- Keeps the inner rings of two taper roller bearings apart in the pivot of a robot's parallel link, and so sets their preload.
- Bearings 40 × 68 × 19, their small ends facing each other, nominally 16 mm apart.
- Pin through both: 39.97 mm. A locknut at its end clamps inner rings and spacer together.
- The small end of each inner ring is about 46.5 mm across; the roller cage begins at about 51 mm.
- Bearing widths and the link's seats scatter by some tenths of a millimetre. Preload must still be right without trial fitting on the robot.
- The link pulls and pushes with up to 37 kN while it swings. Greased and sealed room.
- 2,000 a year, two in each robot.

The length is the function here, and no drawing can fix it: the bearings and seats scatter by more than preload allows. A ring turned to the nominal 16 mm would leave nothing to grind, and would be some tenths of a millimetre short wherever the scatter adds up to a wider gap. So it is turned overlong, to 16.9 mm, which is 0.45 mm more at each end, and with 0.95 mm chamfers, of which grinding leaves about 0.5 mm. Its ends are then ground to the length measured on its own link and bearings. Once that is done the fitter only tightens the nut.

The bore is 40.2 mm, which slides over the pin without locating on it. The outside is 46 mm. That covers nearly the whole end face of the inner ring and stays more than 2 mm inside the cage. The wall is 2.9 mm, and what grinding leaves of the chamfers keeps the corners off the rings' radii.

I use 42CrMo4 tube, because the clamped faces must not settle under a load that reverses, or the preload is lost. It runs in grease and stays bare.

The part in FreeCAD (millimetres):

```python
"""Cone spacer, as turned; its ends are then ground to the length measured on its own link and bearings."""

import FreeCAD as App
import Part
from FreeCAD import Vector

LINK_SHOULDER = 8
FITTING_STOCK = 0.45  # turned onto each end, for grinding to the measured length


def ring(bore, outside, z0, z1, chamfer=0.5):
    base = Vector(0, 0, z0)
    tube = Part.makeCylinder(outside / 2, z1 - z0, base).cut(Part.makeCylinder(bore / 2, z1 - z0, base))
    rims = [e for e in tube.Edges if isinstance(e.Curve, Part.Circle)]
    return tube.makeChamfer(chamfer, rims)


CONE_SPACER = ring(40.2, 46, -LINK_SHOULDER - FITTING_STOCK, LINK_SHOULDER + FITTING_STOCK, 0.5 + FITTING_STOCK)  # grinding leaves about 0.5 of the chamfers

result = CONE_SPACER
Part.show(result)
```
